We need the foremost point of a small research submarine. It holds a temperature sensor out in undisturbed lake water and is the first thing to touch a rock.

It is glued into the printed plastic nose, in a blind hole 7.5 mm in diameter and 12 mm deep, on the boat's axis. Around the hole's mouth is a flat 12 mm across. A 3.6 mm hole in the floor leads the sensor's wires into the dry hull. The sensor is a probe 3 mm in diameter and 18 mm long, put in from behind. Its front end must lie about 4 mm ahead of the flat, with little between it and the water.

The boat dives to 20 m in fresh water, 0.2 MPa, and no water may pass along the hole. We need one.

The part must be thin around the sensor, tight in a plastic hole and hard enough for knocks. I turn it from 316 stainless, which needs no coating in lake water.

A 7.4 mm shank, 12 mm long, stands on the floor of the hole, so a bump goes into solid plastic. A groove 5.1 mm in diameter takes a 4.8 × 1.5 O-ring. In the 7.5 mm hole that leaves 1.2 mm for the cord, a squeeze of 20%.

The well is 3.2 mm in diameter and 16 mm deep from the back, so the probe ends 4 mm ahead of the flat. The tip there is 5 mm in diameter, which leaves 0.9 mm of steel between sensor and water. The wall under the groove is about the same, 0.95 mm.

A 9 mm collar covers the hole's mouth. The tip ends in a 2.5 mm radius, 8.6 mm ahead of the flat, with over 3 mm of solid steel in front of the well.

CAD program (OpenSCAD, mm):

```openscad
// Nose tip. z runs forward from the seat on the nose.

$fn = 96;
eps = 0.01;

NOSE_Y = 8;
LEAD_IN = 0.5;
TIP_D = 5;
TIP_COLLAR_D = 9;
TIP_SEAT = 0.6;
TIP_SHANK_D = 7.4;
TIP_SHANK = 12;
TIP_GROOVE_D = 5.1;  // for a 4.8 x 1.5 O-ring
TIP_GROOVE = 2;
TIP_GROOVE_Z = 8;
TIP_WELL_D = 3.2;  // well for the temperature sensor
TIP_WELL = 16;

r = TIP_D / 2;
reach = NOSE_Y + TIP_SEAT;
low = -TIP_GROOVE_Z - TIP_GROOVE / 2;
well = TIP_WELL - TIP_SHANK;

// Half sections (radius, z)
module body() {
    polygon(concat(
        [
            [0, -TIP_SHANK],
            [TIP_SHANK_D / 2 - 0.3, -TIP_SHANK],
            [TIP_SHANK_D / 2, LEAD_IN - TIP_SHANK],
            [TIP_SHANK_D / 2, 0],
            [TIP_COLLAR_D / 2, 0],
            [TIP_COLLAR_D / 2, 0.5],
            [r, 3]
        ],
        [for (i = [0 : $fn / 4])
            let (a = i * 360 / $fn)
            [r * cos(a), reach - r + r * sin(a)]]
    ));
}

module groove() {
    translate([TIP_GROOVE_D / 2, low])
        square([(TIP_SHANK_D - TIP_GROOVE_D) / 2 + eps, TIP_GROOVE]);
}

module sensor_well() {
    polygon([
        [-eps, -TIP_SHANK - eps],
        [TIP_WELL_D / 2, -TIP_SHANK - eps],
        [TIP_WELL_D / 2, well],
        [0, well + 0.3 * TIP_WELL_D],
        [-eps, well + 0.3 * TIP_WELL_D]
    ]);
}

rotate_extrude()
    difference() {
        body();
        groove();
        sensor_well();
    }
```
